- The middle of a beach robot's nose, seen by everyone. It closes the body, holds the operating buttons and receives the front lid. 40 a year.
- Datum: robot's middle (x), ground (z).
- Sides: 2 mm aluminium cheek panels meet it at x = ±273 and sweep back 14.6°. They are upright from z = 400 to 555; below that they lean in 28 mm down to z = 366. The joints must be tight and smooth.
- Top: the lid's foam seal, 18 mm wide, lies at z = 555. Two lid hooks at x = ±200 grip under its support from behind.
- Buttons: four, 19 mm, at z = 482 and x = ±43 and ±129, each with a nut behind.
- Batteries stand about 100 mm behind the front face.
- Sun, salt spray, blown sand.

The panel continues the cheeks' section across the nose: an upright wall, a strip below that leans in with theirs, and a flange on top. One sheet with two bends makes all three.

It is 2 mm 5052, like the cheeks, so the corner seams can be welded, ground and painted as one body. The side edges stop a quarter of a millimetre short of the corner, so that the sheets' inner edges meet and the weld fills the groove outside.

The top flange reaches 20 mm back. That carries the 18 mm seal and leaves an edge for the lid's hooks. It ends 6 mm before each corner, so it doesn't run into the cheeks' flanges. A wall that stopped at z = 551 all along, where the bend begins, would leave a notch 8 mm long and 4 mm high open under the seal at each end, and let in sand and spray. So the last 7 mm of the wall at each end stand up to z = 555, and the 1.2 mm slit that is left beside the bend is welded shut with the corner. The cheeks' designer is asked for the same at their ends, 7 mm long and 4 mm high beside this panel. The front lid's designer is asked to close the notches in the lid's rim over the seal at these corners, 9 mm long and 6 mm high. The corners are tight only with both.

Four laser-cut holes of 19.2 mm take the buttons. The sheet is thin enough for their own nuts, and the batteries leave room to reach them.

The part in CadQuery (millimetres):

```python
"""Front panel."""

from math import asin, atan2, cos, degrees, hypot, pi, radians, sin, tan
import cadquery as cq

SKIN, SKIN_BEND, RELIEF = 2, 2, 1
HALF_WIDTH = 550
NOSE_HALF = 273
NOSE_Y = -767
CORNER_Y = -695
FLOOR_Z = 366
KNUCKLE_Z = 400
NOSE_RIM_Z = 555
TUCK = 28
RIM_FLANGE = 20
WALL_END = 7  # from each corner, clear of the top flange
CHEEK_ANGLE = degrees(atan2(CORNER_Y - NOSE_Y, HALF_WIDTH - NOSE_HALF))
BUTTON_X = (-129, -43, 43, 129)
BUTTON_Z = 482
BUTTON_HOLE = 19.2


def bend_between(y, z, start, end, half_length):
    """A bend about an axis along x, from one angle to the other in the YZ plane."""
    def at(radius, angle):
        return y + radius * cos(angle), z + radius * sin(angle)

    middle = (start + end) / 2
    return (
        cq.Workplane("YZ")
        .moveTo(*at(bend, start))
        .threePointArc(at(bend, middle), at(bend, end))
        .lineTo(*at(SKIN_BEND, end))
        .threePointArc(at(SKIN_BEND, middle), at(SKIN_BEND, start))
        .close()
        .extrude(half_length, both=True)
    )


seam, bend = SKIN * tan(radians(CHEEK_ANGLE / 2)), SKIN + SKIN_BEND

# The lower face slopes in from the knuckle to the floor
drop = KNUCKLE_Z - FLOOR_Z
slope_length = hypot(TUCK, drop)
slope_angle = atan2(TUCK, drop)
slope_back = bend * tan(slope_angle / 2)
slope_seam = SKIN * tan(asin(cos(slope_angle) * sin(radians(CHEEK_ANGLE / 2))))
lean = TUCK * tan(radians(CHEEK_ANGLE / 2)) / slope_length


def slope_half(down):
    """Half the width of the lower face, at a distance down from the knuckle."""
    return NOSE_HALF - down * lean - slope_seam * hypot(1, lean)


# Upright wall
wall_half = NOSE_HALF - seam
wall_low, wall_top = KNUCKLE_Z + slope_back, NOSE_RIM_Z - bend
sheet = cq.Workplane("XY", origin=(0, NOSE_Y, wall_low)).box(
    2 * wall_half, SKIN, wall_top - wall_low, centered=(True, False, False)
)

# Lower face and its bend
slope = (
    cq.Workplane(cq.Plane(
        origin=(0, NOSE_Y, KNUCKLE_Z),
        xDir=(1, 0, 0),
        normal=(0, -cos(slope_angle), -sin(slope_angle)),
    ))
    .polyline([
        (-slope_half(slope_back), -slope_back),
        (-slope_half(slope_length), -slope_length),
        (slope_half(slope_length), -slope_length),
        (slope_half(slope_back), -slope_back),
    ])
    .close()
    .extrude(-SKIN)
)
low_bend = bend_between(
    NOSE_Y + bend, wall_low, pi, pi + slope_angle,
    min(wall_half, slope_half(slope_back)) - RELIEF,
)

# Top flange, mitred at its ends, and its bend
flange_end = NOSE_HALF - 6
flange_root = flange_end - 6 * bend / RIM_FLANGE
flange = (
    cq.Workplane("XY", origin=(0, NOSE_Y, NOSE_RIM_Z - SKIN))
    .polyline([
        (-flange_root, bend),
        (flange_root, bend),
        (flange_end - 6, RIM_FLANGE),
        (6 - flange_end, RIM_FLANGE),
    ])
    .close()
    .extrude(SKIN)
)
top_bend = bend_between(NOSE_Y + bend, wall_top, pi, pi / 2, flange_root - RELIEF)

sheet = sheet.union(low_bend).union(slope).union(top_bend).union(flange)

# Beside the top bend the wall's ends stand up to the seal; the slits between are welded shut
for x in (seam - NOSE_HALF, NOSE_HALF - WALL_END):
    sheet = sheet.union(
        cq.Workplane("XY", origin=(x, NOSE_Y, wall_top)).box(WALL_END - seam, SKIN, bend, centered=False)
    )

buttons = (
    cq.Workplane("XZ", origin=(0, NOSE_Y + 3, 0))
    .pushPoints([(x, BUTTON_Z) for x in BUTTON_X])
    .circle(BUTTON_HOLE / 2)
    .extrude(3 + 0.5)
)
result = sheet.cut(buttons)
```
